This piece closes the front of an electric cylinder's hollow rod and gives the customer an M24 x 2 male thread with at least 30 mm usable, under 12 kN of push and pull in a dusty, splashed machine hall. Measured back from the rod's front face, the rod offers a 34 mm pilot bore to 5 mm and an M33 x 1.5 thread from there to 21 mm; with the rod fully in, a 20 mm stop on the ball screw's tip comes to 5.5 mm from that face, and the 29.7 mm sleeve behind it to 17.8 mm. It is tightened with 80 N m without touching the rod's chrome, and a 40 mm bush must then pass over it; 400 are made a year.

Two coaxial threads with a shoulder between them make a turned part. C45 is strong enough, and blackening gives it some protection.

The front stud is M24 x 2 and 38 mm long, with 33 mm of full thread between its relief and its chamfer. The collar is 39 mm across, so the bush passes over it. It is 12 mm long and has two flats 36 mm apart for the spanner.

The nipple reaches 17 mm into the rod, 0.8 mm short of the sleeve. Its 33.96 mm pilot centres it as the M33 thread draws it home. A 24 mm pocket clears the screw's stop: its floor lies 3 mm behind the rod's face, which leaves 2.5 mm.

The pocket makes the nipple's thread relief the weakest section. Between 30.7 and 24 mm there are 288 mm², so 12 kN gives 42 MPa.

The model, in CadQuery:

```python
"""Rod end. Goes into the rod with thread locker; its pocket clears the screw's tip when the rod is in."""

import cadquery as cq

SLIP = 0.04  # play of a spigot, off its diameter
LEAD_IN = 0.5
RELIEF_W = 3
RELIEF_DROP = 2.3
ROD_M = 33
ROD_PILOT_D = 34
NIPPLE_PILOT_L = 3.5
STUD_M = 24
STUD_L = 38
STUD_RELIEF_D, STUD_RELIEF_W, STUD_CHAMFER = 21, 3.5, 1.5
COLLAR_D, COLLAR_L, COLLAR_AF = 39, 12, 36
END_NIPPLE_L, END_POCKET_D, END_POCKET_DEEP = 17, 24, 14


def room(*outline):
    """The sketch of a solid turned shape, from the (diameter, z) corners of its outside."""
    corners = [(0, outline[0][1]), *outline, (0, outline[-1][1])]
    return cq.Workplane("XZ").polyline([(d / 2, z) for d, z in corners]).close()


def nipple(length):
    """The corners of a threaded nipple for the rod, from its shoulder at 0 to its end."""
    pilot, relief, d = NIPPLE_PILOT_L, NIPPLE_PILOT_L + RELIEF_W, ROD_PILOT_D - SLIP
    return [(d, 0), (d, pilot), (ROD_M - RELIEF_DROP, pilot), (ROD_M - RELIEF_DROP, relief), (ROD_M, relief), (ROD_M, length - 1), (ROD_M - 2, length)]


tip, neck = -COLLAR_L - STUD_L, -COLLAR_L - STUD_RELIEF_W
end = (
    room((STUD_M - 2 * STUD_CHAMFER, tip), (STUD_M, tip + STUD_CHAMFER), (STUD_M, neck), (STUD_RELIEF_D, neck), (STUD_RELIEF_D, -COLLAR_L),
         (COLLAR_D - 2 * LEAD_IN, -COLLAR_L), (COLLAR_D, LEAD_IN - COLLAR_L), (COLLAR_D, 0), *nipple(END_NIPPLE_L))
    .revolve(360, (0, 0, 0), (0, 1, 0))
    .faces(">Z").workplane(origin=(0, 0, END_NIPPLE_L))
    .hole(END_POCKET_D, END_POCKET_DEEP)
)
flats = (
    cq.Workplane("XY", origin=(0, 0, -COLLAR_L / 2))
    .pushPoints([(0, COLLAR_AF), (0, -COLLAR_AF)])
    .box(COLLAR_D, COLLAR_AF, COLLAR_L)
)

result = end.cut(flats)
```
